Please design the beam that ties the two side walls of a tracked vehicle's tub together next to a pair of bogie pivots. Datum: the vehicle's centreline, on top of the tub's floor.

The walls' inner faces are at ±452 mm. From each wall a 44 mm pivot boss reaches in to ±373, its axis 50 mm to one side of your centreline and 63 mm up. A bracket at ±380 ties its inner end to your beam. In a hard skid turn one bracket presses down with 14.5 kN while the other is nearly unloaded. A 40 mm square post stands on the beam at each end, centred at ±432.

An equipment tray with 41 kg of batteries is held by M6 screws at ±110 and ±260 on your centreline, from above only. Its underside may lie 45 to 60 mm above the floor. Walls, floor, bracket and posts are weldable steel. We need 100 a year.

The beam has to carry a heavy load close to one end, offer flat faces to two brackets and two posts, and take screws where nobody can hold a nut.

Square tube does all three: 50 x 50 x 2 mm in S355, sawn to 904 mm so that it fills the space between the walls. Its side stands 25 mm from the centreline, which leaves 3 mm to the boss as seen from above. The boss's axis lies 13 mm higher than the tube's top, so the true gap is 7.6 mm.

The load acts 72 mm from the wall. Taken as a simple beam, without help from the floor, that is 14.5 kN x 72 x 832 / 904 mm = 961 N m. The section modulus is 5,660 mm³ with the rounded corners, so the stress is 170 MPa against a yield of 355. At the outer tray holes it is about 165 MPa.

The load comes from the boss's axis, 50 mm to one side, so it also twists the beam. Between bracket and wall that is 14.5 kN x 50 x 832 / 904 mm = 667 N m, or 73 MPa of shear. At the top of the side next to the boss, the load's own shear adds 58 MPa and bending gives 143 MPa. Together that is √(143² + 3 x 131²) = about 270 MPa, still below yield.

The upper wall has four 9 mm holes for blind rivet nuts M6, which are set from outside the closed tube. They go through that wall only, so the tube's lower face stays whole for welding to the floor.

CAD program (CadQuery, mm):

```python
"""Cross member. The origin is the middle of the tube, 25 mm above the tub's floor; x runs along the tube and z is up."""

import cadquery as cq

PLATE = 3
TUB_X = 455
TUB_IN = TUB_X - PLATE
CROSS = 50
FRAME_WALL = 2
BOGIE_YS = (-205, 375)
BOSS_OFF = 50
CROSS_YS = (BOGIE_YS[0] + BOSS_OFF, BOGIE_YS[1] - BOSS_OFF)
STOP_HOLES = 110
TRAY_SCREWS = [(x, y) for y in CROSS_YS for x in (-260, -STOP_HOLES, STOP_HOLES, 260)]


def box_section(length, w, h, wall):
    outer = cq.Workplane("XY").box(length, w, h).edges("|X").fillet(2 * wall)
    inner = cq.Workplane("XY").box(length, w - 2 * wall, h - 2 * wall).edges("|X").fillet(wall)
    return outer.cut(inner)


CROSS_L = 2 * TUB_IN
RIVET_NUT_HOLE = 9
CROSS_HOLES = sorted({x for x, _ in TRAY_SCREWS})

member = (
    box_section(CROSS_L, CROSS, CROSS, FRAME_WALL)
    .faces(">Z")
    .workplane(origin=(0, 0, 0))
    .pushPoints([(x, 0) for x in CROSS_HOLES])
    .hole(RIVET_NUT_HOLE, 2 * FRAME_WALL)
)

result = member
```
